This shaft joins the two front wheels of a wooden pull toy and turns the cam that moves its beak; 400 a year are needed. Measured from the toy's centre line, the cam covers 7.5 mm each way, the body's bearing walls run from 9 to 17.5 mm, and the 19 mm thick wheels, glued on, start at 18.5 mm. All their holes are drilled to suit the shaft. A 3 mm pin crosses cam and shaft at the centre. The cam is 25 mm across with its centre 4.5 mm off the shaft's, and needs at least 3 mm of wood at its thin side. A child pressing on the beak can load the cam with 430 N, in line with the pin.

The pin's hole sits where the bending is greatest, so that section sets the diameter. Each bearing wall carries 215 N, and the moment at the centre is 215 × (13.25 − 3.75) = 2,050 N mm. At 9 mm, less the 3.1 mm hole, about 30 mm³ of section is left, which gives some 70 MPa. Oak breaks at around 100. An 8 mm shaft would reach about 120, and a 10 mm one would thin the cam below 3 mm. So it is 9 mm.

Straight-grained oak dowel is sawn to 75 mm, flush with the outer faces of the wheels. The cross hole is drilled with the cam already in place, so the two holes line up. The margin is modest, and the first lot should be load-tested with the cam at its top and the toy held on the floor, where the wheels add to the bending.

The model, in FreeCAD:

```python
"""Front axle."""

import FreeCAD as App
import Part
from FreeCAD import Vector

GLUE = 0.1  # room on the diameter of a glued dowel
WHEEL_T = 19
WHEEL_GAP = 1
FRONT_AXLE_D = 9
BODY_T = 35
WIDTH = BODY_T + 2 * (WHEEL_GAP + WHEEL_T)
PIN_D = 3

pin_hole = Part.makeCylinder(
    (PIN_D + GLUE) / 2, 2 * FRONT_AXLE_D, Vector(0, -FRONT_AXLE_D, 0), Vector(0, 1, 0)
)
axle = Part.makeCylinder(FRONT_AXLE_D / 2, WIDTH, Vector(0, 0, -WIDTH / 2)).cut(pin_hole)

result = axle
Part.show(result)
```
